Inside a drone's battery pack, a 50 x 74 mm circuit board has to stand in front of a block of soft lithium cells, and this part, glued to the cells, holds it there. Measured from the centre of the cells' end face, which is 49 x 78 mm, the board's underside is 8 mm up with holes for 2.2 mm screws at (0, ±32), the screws reach 4.9 mm below it, and soldered connector pins come through on the line y = 0 from x -10 to 10. Cell tabs rise to the board beyond x -18.5 and x 14.5; the user pushes the pack onto its plug with up to 60 N, which arrives at the board's middle, and 40,000 are needed a year.

The part touches cells, so it is moulded in a flame-retardant PC-ABS, which also insulates.

A plate 2 mm thick spreads the load over the soft cells. It is 74 mm long like the board but only 26 mm wide, which leaves 1.5 mm to the nearest tab.

Two bosses, 5.4 mm across at the foot, rise 6 mm from the plate to the board. Their screw holes end at the plate's top face. The tips stop 1.1 mm short of that, so 2 mm of solid plastic always lies between a screw and a cell.

The plug's push would bend the board between screws 64 mm apart. Two pegs at y ±7 back it up beside the pins. They taper to 2.2 mm, so even if they took all 60 N the stress would be 60 / 7.5 = 8 MPa.

CAD program (CadQuery, mm):

```python
"""Cell frame. Carries the battery board, backs its connector and keeps its screws from the cells. The cells' end face lies at z = 68"""

import cadquery as cq

WALL = 2
PACK_REAR = 72
CELL_T = 4.1
CELL_W = 78
CELL_L = 136
FRAME_W = 26
CELL_PAD = (12 * CELL_T, CELL_W, 2)
CELL_END = WALL + CELL_PAD[2] + CELL_L - PACK_REAR
BMS_SIZE, BMS_Z, BMS_HOLES = (50, 74), 76, [(0, 32), (0, -32)]

PEG_Z = CELL_END + WALL
PEG_H = BMS_Z - PEG_Z

plate = cq.Sketch().rect(FRAME_W, BMS_SIZE[1]).vertices().fillet(3)

result = (
    cq.Workplane("XY", origin=(0, 0, CELL_END))
    .placeSketch(plate)
    .extrude(WALL, taper=1)
    .copyWorkplane(cq.Workplane("XY", origin=(0, 0, PEG_Z)))
    .pushPoints(BMS_HOLES)
    .circle(5.4 / 2)
    .extrude(PEG_H, taper=1)
    .copyWorkplane(cq.Workplane("XY", origin=(0, 0, PEG_Z)))
    .pushPoints([(0, 7), (0, -7)])
    .circle(2.4 / 2)
    .extrude(PEG_H, taper=1)
    .copyWorkplane(cq.Workplane("XY", origin=(0, 0, BMS_Z)))
    .pushPoints(BMS_HOLES)
    .circle(1.85 / 2)
    .cutBlind(-PEG_H, taper=0.55)
)
```
